This piece closes a round robot's top and forms its rear rim. Origin: floor under the centre, nose toward −y.

- Chassis: posts at z 63, (±66, −122.5), (±157.5, 14), (±84, 58), (±108, 105); rear wall R 174.4, top z 45.5.
- Panels above: underside z 77.5. Front: 8.9 mm magnet cups, 3 deep, (±84, −104), (±88, 36). Rear: 5 mm bosses down to z 70, (±124, 80), (±74, 136).
- Passing through: T-shaped bin, 90 wide from y −32, 124 wide from 7.5 to 59; turret, 87.3 across, y 115.
- Key board: top z 68, screws (±31, −133); keys (±15, −138); 55 mm lamp row, y −152.
- Tail receiver: looks out 26 wide, z 61 to 71.
- Bumper rim: inner R 165.4, must stop after 4 mm.

Battery electronics lie below. 200,000 yearly.

Battery electronics underneath call for a flame-rated plastic, and the mix of rim, plate and bosses calls for a moulding: PC-ABS V0.

The plate is 2.5 mm thick. At full travel the bumper's rim comes within R 161.4 at the nose, so in front the plate ends at R 160. Only two lugs there, at x ±43, reach further out, and the rim lands on them after 4 mm. That takes the blow in the plate's own plane.

The large openings weaken the plate, so 6 mm ribs run ahead of the bin and across the nose, with one more on each side. The nose rib lies at y −116, which leaves a gap of 2.4 mm to the bosses at (±66, −122.5). At y −118 the gap would be only 0.4 mm, 6 mm deep, and mould steel that thin breaks. The openings leave about 0.6 mm round bin and turret.

Eight bosses hang 12 mm to the chassis posts and are screwed from below, which keeps the top clean. Panels this wide scatter in shrinkage. Only the rear panel's bosses at (±74, 136) fit round seats. Those at (±124, 80) stand in slots with 0.4 mm extra each way in x, and the magnet cups have the same room.

The part in build123d (millimetres):

```python
"""Top frame."""

import math
from build123d import *

DRAFT, CORE_DRAFT = 0.7, 0.55
FLOOR = 2.5
PILOT = 2.3
BOSS = 6.5
FINE_PILOT, FINE_CLEAR, FINE_BOSS = 1.75, 2.5, 5.0  # for 2.2 mm thread-forming screws
END_ROOM = 0.4  # each way, for the scatter of shrinkage between fits that lie far apart
BAND = 45.5
DECK = 80
PANEL_UNDER = DECK - FLOOR
FRAME_UNDER = PANEL_UNDER - FLOOR
BAND_R = 174.6
SEAM_R = 173.7
LIP_R = 165.4
FRAME_R = 160
BUMPER_TRAVEL = 4
STRIP_HALF = 27.5
TURRET_Y = 115
TURRET_HOLE = 44.3
BIN_DEEP = (-62, 62, 7.5, 59)
BIN_NOSE = (-45, 45, -32, 20)
REAR_WINDOW = (-13, 13, 61, 71)
BOARD_T = 1.6
KEY_BOARD_Z = 66.4
KEY_SCREWS, KEYS = [(31, -133), (-31, -133)], [(15, -138), (-15, -138)]
FRAME_SCREWS = [(s * x, y) for s in (1, -1) for x, y in ((66, -122.5), (157.5, 14), (84, 58), (108, 105))]
FRAME_SEAT = 63
PANEL_SCREWS, PANEL_CLEAR = [(s * x, y) for s in (1, -1) for x, y in ((124, 80), (74, 136))], 2.8
MAGNETS, MAGNET_CUP = [(s * x, y) for s in (1, -1) for x, y in ((84, -104), (88, 36))], 8.9
GUIDE_X = 43


def sin(a): return math.sin(math.radians(a))


def cos(a): return math.cos(math.radians(a))


def tan(a): return math.tan(math.radians(a))


def polar(r, a, at=(0, 0)): return at[0] + r * cos(a), at[1] + r * sin(a)


def grown(box, by): return box[0] - by, box[1] + by, box[2] - by, box[3] + by


def cut(*solids): add(list(solids), mode=Mode.SUBTRACT)


def join(*solids): add(list(solids))


def outline(points, r=0.0):
    """A face through corners (x, y) or (x, y, radius)."""
    corners, arcs = [Vector(*p[:2]) for p in points], []
    for k, here in enumerate(corners):
        radius = points[k][2] if len(points[k]) > 2 else r
        back, on = (corners[k - 1] - here).normalized(), (corners[(k + 1) % len(corners)] - here).normalized()
        half = back.get_angle(on) / 2
        arcs.append((here + back * (radius / tan(half)), here + (back + on).normalized() * (radius / sin(half) - radius), here + on * (radius / tan(half))))
    edges = []
    for (a, b, c), following in zip(arcs, arcs[1:] + arcs[:1]):
        edges += [Edge.make_three_point_arc(a, b, c)] if (a - c).length > 1e-6 else []
        edges += [Edge.make_line(c, following[0])] if (c - following[0]).length > 1e-6 else []
    return Face(Wire(edges))


def hull(*circles):
    """The face round circles (x, y, radius), given anticlockwise."""
    ways = [math.degrees(math.atan2(b[1] - a[1], b[0] - a[0]) - math.acos((a[2] - b[2]) / math.dist(a[:2], b[:2]))) for a, b in zip(circles, circles[1:] + circles[:1])]
    edges = []
    for k, (c, following) in enumerate(zip(circles, circles[1:] + circles[:1])):
        start, turn = ways[k - 1], (ways[k] - ways[k - 1]) % 360
        edges += [Edge.make_three_point_arc(*(polar(c[2], start + turn * f, c) for f in (0, 0.5, 1))), Edge.make_line(polar(c[2], ways[k], c), polar(following[2], ways[k], following))]
    return Face(Wire(edges))


def prism(face, z0, z1, draft=DRAFT):
    """A face, true to size at z0, extruded to z1; it narrows on the way, or widens with a negative draft."""
    solid = Solid.extrude(Pos(0, 0, z0) * face, (0, 0, z1 - z0))
    sides = [f for f in solid.faces() if abs(f.normal_at().Z) < 0.5]
    return solid.draft(sides, Plane((0, 0, z0), z_dir=(0, 0, z1 - z0)), draft) if draft else solid


def pad(x0, x1, y0, y1, z0, z1, r=0.0, draft=DRAFT):
    return prism(outline([(x0, y0), (x1, y0), (x1, y1), (x0, y1)], r), z0, z1, draft)


def block(x0, x1, y0, y1, z0, z1, r=0.0):
    return pad(x0, x1, y0, y1, z0, z1, r, 0)


def oblong(x, y, d, z0, z1, draft=0.0, room=END_ROOM):
    """A round drawn out along x, by so much each way."""
    return prism(hull((x - room, y, d / 2), (x + room, y, d / 2)), z0, z1, draft)


def turned(points, x=0.0, y=0.0, r=0.0):
    """A section (radius, z) revolved about the upright through x, y."""
    return Pos(x, y) * Solid.revolve(Plane.XZ * outline(points, r), 360, Axis.Z)


def post(x, y, d, z0, z1, draft=DRAFT):
    """A round post, d across at z0, that narrows toward z1."""
    return turned([(0, z0), (d / 2, z0), (d / 2 - abs(z1 - z0) * tan(draft), z1), (0, z1)], x, y)


def rod(x, y, d, z0, z1):
    return Pos(x, y, min(z0, z1)) * Solid.make_cylinder(d / 2, abs(z1 - z0))


def seat(x, y, d, mouth, floor, draft=0.0, lead=0.3):
    """A bore with a lead-in at its mouth; with draft it narrows toward its floor."""
    way = math.copysign(1, floor - mouth)
    return turned([(0, mouth), (d / 2 + lead, mouth), (d / 2, mouth + way * lead), (d / 2 - abs(floor - mouth) * tan(draft), floor), (0, floor)], x, y)


def rib(a, b, tip, root, t=1.3):
    """A rib from a to b, t thick at its tip."""
    return Pos(*a) * Rot(0, 0, math.degrees(math.atan2(b[1] - a[1], b[0] - a[0]))) * pad(0, math.dist(a, b), -t / 2, t / 2, tip, root, 0, -0.55)


def bosses(spots, root, tip, d=BOSS, pilot=PILOT):
    """Screw bosses on a wall's face at root, cored down to it."""
    join(*(post(x, y, d, tip, root - math.copysign(0.5, tip - root), -DRAFT) for x, y in spots))
    cut(*(seat(x, y, pilot + 0.05, tip, root, CORE_DRAFT) for x, y in spots))


def behind(y, z0, z1):
    return pad(-200, 200, y, 200, z0, z1)


def through_rim(points, angle=0.0, r=0.0, inner=140, draft=0.0):
    """A shape (across, height) pushed out through the rim at an angle off the nose."""
    return Rot(0, 0, angle) * (Plane.XZ * prism(outline(points, r), inner, 230, draft))


def frame_room(flare=0.0):
    return turned([(0, BAND + 0.2), (BAND_R - 2.3 + flare, BAND + 0.2), (SEAM_R - 2.5, FRAME_UNDER, 1.5), (0, FRAME_UNDER)])


def bin_plan(by):
    """The bin's T-shaped plan, grown by so much."""
    (x0, x1, y0, y1), (n0, n1, front, _) = grown(BIN_DEEP, by), grown(BIN_NOSE, by)
    notch = 1 if by >= 0 else 0.2
    return outline([(n0, front), (n1, front), (n1, y0, notch), (x1, y0), (x1, y1), (x0, y1), (x0, y0), (n0, y0, notch)], 5 + by)


def rear_opening(by=0.0, inner=168):
    x0, x1, z0, z1 = grown(REAR_WINDOW, by)
    return through_rim([(x0, z0), (x1, z0), (x1, z1), (x0, z1)], 180, 2 + by, inner)


with BuildPart() as frame:
    add(turned([(0, BAND + 0.2), (BAND_R, BAND + 0.2), (SEAM_R - 0.4, PANEL_UNDER, 3), (0, PANEL_UNDER)]) & behind(0, BAND, DECK))
    cut(frame_room(), rear_opening())
    with BuildSketch(Plane.XY.offset(FRAME_UNDER)):
        Circle(FRAME_R)
    extrude(amount=FLOOR)
    # all that follows lies under the panels
    join(*(rod(0, BUMPER_TRAVEL, 2 * LIP_R - 0.1, FRAME_UNDER, PANEL_UNDER) & block(x - 8, x + 8, -180, -140, FRAME_UNDER, PANEL_UNDER) for x in (GUIDE_X, -GUIDE_X)))  # stop the bumper's rim at the end of its travel
    join(*(rib(a, b, FRAME_UNDER - 6, FRAME_UNDER + 0.5) for a, b in (((-75, -116), (75, -116)), ((-60, -38.5), (44, -38.5)), ((112, 50), (160, 50)), ((-160, 50), (-112, 50)))))  # the nose rib leaves 2.4 mm of mould steel beside the screw bosses
    join(*(post(x, y, 13, FRAME_UNDER - 5.5, FRAME_UNDER + 0.5, -DRAFT) for x, y in MAGNETS), *(post(x, y, 9.5, 68, FRAME_UNDER + 0.5, -DRAFT) for x, y in PANEL_SCREWS[1::2]))
    cut(*(turned([(0, 71.2), (3.05, 71.2), (3.05, 74.2), (MAGNET_CUP / 2 + END_ROOM, 74.2), (MAGNET_CUP / 2 + END_ROOM + 0.1, DECK), (0, DECK)], x, y) for x, y in MAGNETS))
    cut(*(turned([(0, 67), (PANEL_CLEAR / 2, 67), (PANEL_CLEAR / 2, 70), (2.8, 70), (2.95, DECK), (0, DECK)], x, y) for x, y in PANEL_SCREWS[1::2]))
    for x, y in PANEL_SCREWS[::2]:  # the rear panel's bosses at x ±74 locate it; those at x ±124 stand in these slots
        join(oblong(x, y, 9.5, 68, FRAME_UNDER + 0.5, -DRAFT))
        cut(oblong(x, y, 5.6, 70, DECK, -DRAFT), oblong(x, y, FINE_CLEAR, 67, 70))
    bosses(FRAME_SCREWS, FRAME_UNDER, FRAME_SEAT)
    bosses(KEY_SCREWS, FRAME_UNDER, KEY_BOARD_Z + BOARD_T, FINE_BOSS, FINE_PILOT)
    with BuildSketch(Plane.XY.offset(FRAME_UNDER)):
        add(bin_plan(0.6))
        with Locations((0, TURRET_Y)):
            Circle(TURRET_HOLE)
        with Locations((0, -152)):
            SlotOverall(2 * STRIP_HALF, 6)
        with Locations(KEYS):  # over the touch keys
            Circle(7)
    extrude(amount=FLOOR, mode=Mode.SUBTRACT)

result = frame.part
```
